This is the pivot of a steel grating leaf over a drain pit. It must never come out without cutting, since leaves get stolen.

Datum: the pivot's axis, at the middle of the leaf. The leaf's two ears are 5 mm thick, with outer faces 125.5 mm to each side. Two fixed hinge plates, also 5 mm thick, are centred 115 mm to each side. Holes in all four will be cut to suit you, but keep 1.5 mm of play all round in the plates. A fixed cover strip passes 8 mm above the axis.

With the leaf open and pushed, each ear pulls up and each plate holds down with 2.2 kN. The leaf turns through 117 degrees, a few times a year, wet and unlubricated. Make 2,000 a year.

Theft rules out a removable pin, so the rod is welded into both ears and turns in the plates. It is plain round bar, sawn to length.

The strip and the play allow a radius of 6.5 mm, so I take 12 mm stock. The load acts over 8 mm, from ear centre to plate centre. Bending is 2200 x 8 = 17,600 Nmm on a modulus of 170 mm³, or 104 MPa. In S355 that leaves more than three times in hand for someone who pushes harder than expected.

The length is 248 mm. Each end stops 1.5 mm inside the ear's outer face, and the weld fills that recess and is dressed flush, so nothing sticks out into the gap beside the leaf. A few turns a year need no bushing. The rod is hot-dip galvanized with the leaf.

The part in CadQuery (millimetres):

```python
"""Hinge rod."""

import cadquery as cq

SIZE = 520
SHEET = 3
GAP = 4  # beside and in front of each leaf
ROD_D = 12
ROD_SINK = 1.5  # its ends lie this far inside the ears, for plug welds
HALF = SIZE / 2
INSIDE = HALF - SHEET
LEAF_W = INSIDE - 1.5 * GAP
ROD_L = LEAF_W - 2 * ROD_SINK

result = cq.Workplane("YZ").circle(ROD_D / 2).extrude(ROD_L / 2, both=True)
```
